An enclosed motor is cooled by one fan on the tail of its shaft. It draws air through a grille in the middle of the cowl's end and sends it back along the outside of the frame, where the fins are. The motor runs at 1,400 rpm in both directions, and cooling must be the same in each.

Take z = 0 at a small step on the shaft, positive away from the motor. From there the shaft is 14 mm in diameter and 20 mm long, with a flat 5.5 mm from its axis. A circlip, 18 mm across, sits at z 16.2.

The motor's end shield comes up to z -2. The cowl is 131.6 mm across inside, and its grille lies at z 36.8.

The fan gets warm from the shaft and wet when the hall is hosed down. It should need no care for 8,000 hours. Quantity: 20,000 a year.

Nine straight radial blades move the same air whichever way the motor turns. They stand on a 116 mm disc that faces the motor. Air from the grille is flung outward and passes the rim through a gap of about 7.8 mm to the cowl, which leads it to the fins. The rim moves at π x 0.116 x 1,400 / 60 = 8.5 m/s.

I mould it in PA6-GF30, which doesn't rust and is stiff enough for thin blades. The disc is 2.2 mm thick and the blades taper from 2.2 to 1.6 mm, so the walls cool evenly and leave the mould. Their roots are rounded by 1.1 mm.

The hub is 16 mm long and fits between the step and the circlip with 0.2 mm of play. Its D-shaped bore is driven by the shaft's flat. It is 13.91 mm at mid-length and widens toward both ends, so it draws from the mould and still grips the shaft. Near the hub the blades are cut lower, to keep clear of the circlip.

CAD program (build123d, mm):

```python
"""Fan."""

from build123d import *

MOTOR_SHAFT = 14
FAN_HUB = 16
FAN_D = 116
FAN_FLAT = 5.5
FAN_GRIP = 0.09
BLADES = 9


def turned(outline):
    with BuildPart() as part:
        with BuildSketch(Plane.XZ):
            Polygon(*outline, align=None)
        revolve(axis=Axis.Z)
    return part.part


def rod(d, z0, z1, d1=None):
    return turned([(0, z0), (d / 2, z0), ((d1 or d) / 2, z1), (0, z1)])


def around(shape, count, start=0):
    return [Rot(0, 0, start + k * 360 / count) * shape for k in range(count)]


def join(*features, mode=Mode.ADD):
    """Adds features, or lists of them, to the piece in hand."""
    add([one for feature in features for one in (feature if isinstance(feature, list) else [feature])], mode=mode)


def cut(*features):
    join(*features, mode=Mode.SUBTRACT)


def level(z):
    return Plane.XY.offset(z)


def wedge(root, tip, height, shift=(0, 0)):
    """A rib or pad that tapers from one rectangle to another."""
    with BuildPart() as part:
        with BuildSketch():
            Rectangle(*root)
        with BuildSketch(level(height)), Locations(shift):
            Rectangle(*tip)
        loft(ruled=True)
    return part.part


with BuildPart() as part:
    join(rod(FAN_D, 0, 2.2), rod(20, 0, FAN_HUB, 19), around(Pos(FAN_D / 4 + 3, 0, 2.2) * wedge((FAN_D / 2 - 10, 2.2), (FAN_D / 2 - 11, 1.6), 18), BLADES))
    cut(rod(30, FAN_HUB, 21, 70))
    fillet([edge for edge in part.edges() if abs(edge.center().Z - 2.2) < 0.01 and edge.length < 2 * FAN_D], 1.1)  # roots of blades and hub
    with BuildSketch(level(FAN_HUB / 2)):  # a push fit, drafted from the middle to both ends
        Circle((MOTOR_SHAFT - FAN_GRIP) / 2)
        split(bisect_by=Plane.YZ.offset(FAN_FLAT - FAN_GRIP / 2), keep=Keep.BOTTOM)
    extrude(amount=FAN_HUB / 2, both=True, taper=-0.55, mode=Mode.SUBTRACT)

result = part.part
```
